The rear edge of a boat's roof is a free edge of 1.5 mm aluminium sheet, straight from side to side, and people may lean a hand on it with about 50 N. This rail stiffens that edge from below and gives the hand something blunt. From the roof's centre line, two ribs support the sheet at about 490 to each side, and end 28 ahead of the sheet's edge. The cheeks' inner faces are 831 out. Caps 1.5 thick, each with a 3 mm hole that vents the tube during welding, will be welded onto the rail's ends to keep rain out. The roof stands in sun and spray. Sixty a year.

A round tube is stiff for its weight and leaves no edge to cut a hand. I take 15.875 mm tube with a 1.6 mm wall, in 6061, which welds to the sheet. Its second moment of area is 1,850 mm⁴, while a 50 mm strip of the bare sheet has about 15. Between the ribs, 50 N at the middle gives 50 × 980/4 = 12 N m, and over 233 mm³ that is 53 MPa, without counting the sheet that is welded to it. The worst place is a tip, 333 outboard of a rib: there the same hand gives 50 × 333 = 17 N m and 71 MPa, if the cheek carries nothing. Beside a weld, 6061-T6 yields at a little over 100 MPa, so the tube holds there too. The tube is sawn to 1,646 mm. With its caps on, it ends about 7 mm short of each cheek, so it drops in between them without fitting. It needs no holes and no bends, as the roof curves only fore and aft.

The model, in FreeCAD:

```python
"""Rear rail. It runs along z from one end at z = 0; the roof's centre line is at z = 823."""

import FreeCAD as App
import Part
from FreeCAD import Vector

THIN_WALL = 1.6
RAIL_D = 15.875
RAIL_END = 823

d = RAIL_D
wall = THIN_WALL
length = 2 * RAIL_END

outside = Part.makeCylinder(d / 2, length)
inside = Part.makeCylinder(d / 2 - wall, length)

result = outside.cut(inside)
Part.show(result)
```
